The 3 mm sheet front frame of a hardening furnace needs a stiffener behind each upright edge, 120 a year, because the door's clamps pull on one edge and its hinges on the other. The stiffener stands between the frame's top and bottom flanges, which are 1034 mm apart, reach 60 mm back from the frame's face and join it in folds of 3 mm inner radius; a side sheet's inner face lies 5 mm inside the casing's edge, and 80 mm are free inward of it. Measured from the casing's bottom edge, two clamps pull forward with 1.5 kN each at 162 and 872 mm, the hinges pull with 710 N near the top and push as hard near the bottom, and an M12 eye bolt comes 5.5 mm through the top flange, 22 mm from the front and side faces.

The clamps decide the section. Each pulls with 1500 N about 165 mm from an end, which bends the post with some 250 N m. A 30 x 40 tube with 2 mm walls, its 40 mm side along the pull, has a section modulus of about 2750 mm³, so it sees 90 MPa. S235 carries that even without help from the sheets around it. But the clamps draw the front sheet away from the post, so welds at the ends alone would leave the post idle. Its inner front edge must also be welded to that sheet, over 60 mm behind each clamp and hinge. With a 2 mm throat, such a seam sees 13 MPa.

A tube also leaves room for the eye bolt, whose end dips into the open top. A solid bar would have to be drilled there.

Both ends are sawn at 5°, with the front wall the shorter. That leaves 4 mm at the front, clear of the 3 mm fold, while the rear wall comes within 0.5 mm of the flange and can be welded to it. A square end that cleared the fold would stand 3 mm off the flange all round. The length on the axis is 1029.5 mm. Two saw cuts finish the part, and it is welded in and painted with the casing.

CAD program (OpenSCAD, mm):

```openscad
// Front post. Its slanted ends clear the frame's folds, and are welded to the flanges;
// its inner front edge is welded to the front sheet behind clamps and hinges.
// The origin is on its axis at mid-height, 520 above the casing's bottom edge; +y points to the rear, z up.

$fn = 96;

SIDES = [-1, 1];
BODY_H = 1040;
BODY_Z0 = 630;
BODY_Z1 = BODY_Z0 + BODY_H;
FRAME_T = 3;
IN_Z0 = BODY_Z0 + FRAME_T;
IN_Z1 = BODY_Z1 - FRAME_T;
// tubes in the frame's corners, behind clamps and hinges
FRONT_POST_W = 30;
FRONT_POST_D = 40;
FRONT_POST_BEVEL = 5;
FRONT_POST_L = IN_Z1 - IN_Z0 - FRONT_POST_D * tan(FRONT_POST_BEVEL) - 1;  // on its axis, with 1 of play
TUBE_WALL = 2;

module rounded_rectangle(width, height, radius) {
    offset(r = radius)
        square([width - 2 * radius, height - 2 * radius], center = true);
}

module box_tube(width, height, wall, length) {
    linear_extrude(length)
        difference() {
            rounded_rectangle(width, height, 2 * wall);
            rounded_rectangle(width - 2 * wall, height - 2 * wall, wall);
        }
}

module post() {
    cut = 2 * FRONT_POST_D;  // block that slants an end
    difference() {
        translate([0, 0, -BODY_H / 2])
            box_tube(FRONT_POST_W, FRONT_POST_D, TUBE_WALL, BODY_H);
        for (side = SIDES)
            translate([0, 0, side * FRONT_POST_L / 2])
                rotate([side * FRONT_POST_BEVEL, 0, 0])
                    translate([0, 0, side * cut / 2])
                        cube(cut, center = true);
    }
}

post();
```
